The wires of a small motor run through a hollow arm that is open along its underside. Design the piece that shuts it.

Datum: x from the motor's axis toward the body, z up from the lower face of the motor's sleeve, in mm.
- The arm's underside lies at z = −1 from x = 46 to 9.8, where it steps up to 0. From x = 46 toward the body it slopes down, to −2.8 at x = 48.7.
- A recess for the piece is 2.55 wide. Its roof is at z = −0.2 from x = 49 to 10.9, then climbs to 0.8 by x = 10.5 and ends at 8.6.
- Above the recess the wires' channel is 2.05 wide; keep out of it.
- At x = 49 the arm has a sill, its top at z = −1. Over it, between the arm's walls, is a gap 1.95 wide, open upward and toward the body.
- A motor housing, fitted later, covers the arm from below, at z = 0, out to x = 9.5.
- No tools or loose fixings. It must stay in during falls and come out for a motor change.
- 200,000 a year.

The piece carries no load but must not drop out, so each stretch of it is held by what is already there.

- **Body end:** a tongue 1.75 mm wide reaches 1.3 mm over the sill. The piece goes in at a slant, tongue first, and swings up.
- **Middle:** the strip is 2.45 mm wide in a 2.55 mm recess. Three pairs of small round ribs make it 2.63 mm, so each side is crushed by 0.04 mm. A strip that gripped along its full length would need far closer widths.
- **Motor end:** the strip steps up by 1 mm with the recess and ends at x = 8.7. The motor housing then lies under its last 0.8 mm and traps it.

It is 0.8 mm thick, which fills the recess flush, except in the last 3 mm before the sill, where the arm is deeper. I mould it in PP: the ribs give without cracking, and the long thin strip bends when it is levered out. The sides are straight, since at this thickness draft isn't needed.

The part in CadQuery (millimetres):

```python
"""Front arm cover. The origin is the brief's, but x runs the other way: the body lies toward -x."""

import cadquery as cq

THIN_WALL = 0.8  # PP
FRONT_POD_Z = 22  # height of the front sleeve's lower face; a cover's z counts from there
FRONT_ARM_Z = 21
FRONT_SILL_R = 49  # here an arm's channel ends on a sill and opens upward
CHANNEL_W, ARM_COVER_W = 2.05, 2.45
ARM_COVER_PLAY, ARM_COVER_TUCK, CRUSH = 0.05, 1.3, 0.04  # a cover is tucked over the sill, gripped by its crush ribs and trapped by the motor housing
BLOCK_L = 9.5

floor, sill = FRONT_ARM_Z - FRONT_POD_Z, FRONT_SILL_R
jog = -BLOCK_L - THIN_WALL - 0.1
knee = -BLOCK_L - 0.1

# The upper outline of an arm's cover, from the sill to its motor end.
back = [
    (-sill + 0.2, floor + THIN_WALL),
    (jog - 0.4, floor + THIN_WALL),
    (jog, THIN_WALL),
    (THIN_WALL - BLOCK_L, THIN_WALL),
]

tuck = cq.Workplane("XY", origin=(-sill - ARM_COVER_TUCK, 0, floor)).box(
    ARM_COVER_TUCK + 1, CHANNEL_W - 0.3, THIN_WALL, centered=(False, True, False)
)
ribs = (
    cq.Workplane("XY", origin=((-sill - BLOCK_L) / 2, 0, floor))
    .rarray(11, ARM_COVER_W + 2 * (ARM_COVER_PLAY + CRUSH) - 1, 3, 2)
    .circle(0.5)
    .extrude(THIN_WALL)
)
cover = (
    cq.Workplane("XZ")
    .polyline([*back, (back[-1][0], 0), (knee, 0), (knee, floor), (back[0][0], floor)])
    .close()
    .extrude(ARM_COVER_W / 2, both=True)
    .union(tuck)
    .union(ribs)
)

result = cover
```
